- Job: close the open ends of a robot's two hollow arms, keeping dust out and fingers away from belts.
- Each arm end is a flat sawn face. It is 63 mm high and 127 mm wide at mid-height.
- Its sides bow outward by 1.5 mm, its corners are cut by 6 mm, and the edges between are rounded to 3 mm.
- Four M5 threads run into the arm at ±53 mm across and ±24 mm up, from the middle of the face.
- The caps take light knocks from trays and tools. They carry no drive load.
- They are visible, swing with the arms, and come off for repairs in a dry hall.
- Each robot has four such ends, so 800 a year.

At 800 a year, a flat part without tooling is enough. I laser-cut the arm's own outline from 4 mm 5052-H32 plate, then tumble and anodise it. Matching the outline leaves no ledge where cap meets arm.

Four 5.5 mm holes sit at ±53 and ±24 mm. The closest edge is the cut corner, 7.4 mm from a hole's centre, so a 9.5 mm button head still has about 2.7 mm of plate outside it.

Outline and holes are symmetrical both ways. One part therefore fits all four ends, either way up and either face out, and the customer stocks one spare. The plate is stiff enough to take the screws directly, without a frame or folded rim.

The model, in OpenSCAD:

```openscad
// End cap.

$fn = 96;

BEAM_H = 63;
CLEAR = 5.5;
BEAM_W = 127;
BEAM_CROWN = 1.5;
BEAM_CHAMFER = 6;
PORTS = [for (y = [-53, 53], z = [-24, 24]) [y, z]];
CAP_T = 4;
eps = 0.01;

module beam_outline() {
    side = BEAM_W / 2 - BEAM_CROWN;
    top = BEAM_H / 2;
    half = top - BEAM_CHAMFER;
    crown_r = (half * half + BEAM_CROWN * BEAM_CROWN) / (2 * BEAM_CROWN);
    crown_a = asin(half / crown_r);
    steps = 24;

    offset(r = 3) offset(delta = -3)
        polygon([for (k = [1, -1]) each [
            for (i = [0 : steps])
                let (a = crown_a * (2 * i / steps - 1))
                k * [BEAM_W / 2 - crown_r + crown_r * cos(a), crown_r * sin(a)],
            k * [side - BEAM_CHAMFER, top],
            k * [BEAM_CHAMFER - side, top]
        ]]);
}

difference() {
    linear_extrude(CAP_T) beam_outline();

    // screws
    for (p = PORTS)
        translate([p[0], p[1], -eps])
            cylinder(d = CLEAR, h = CAP_T + 2 * eps);
}
```
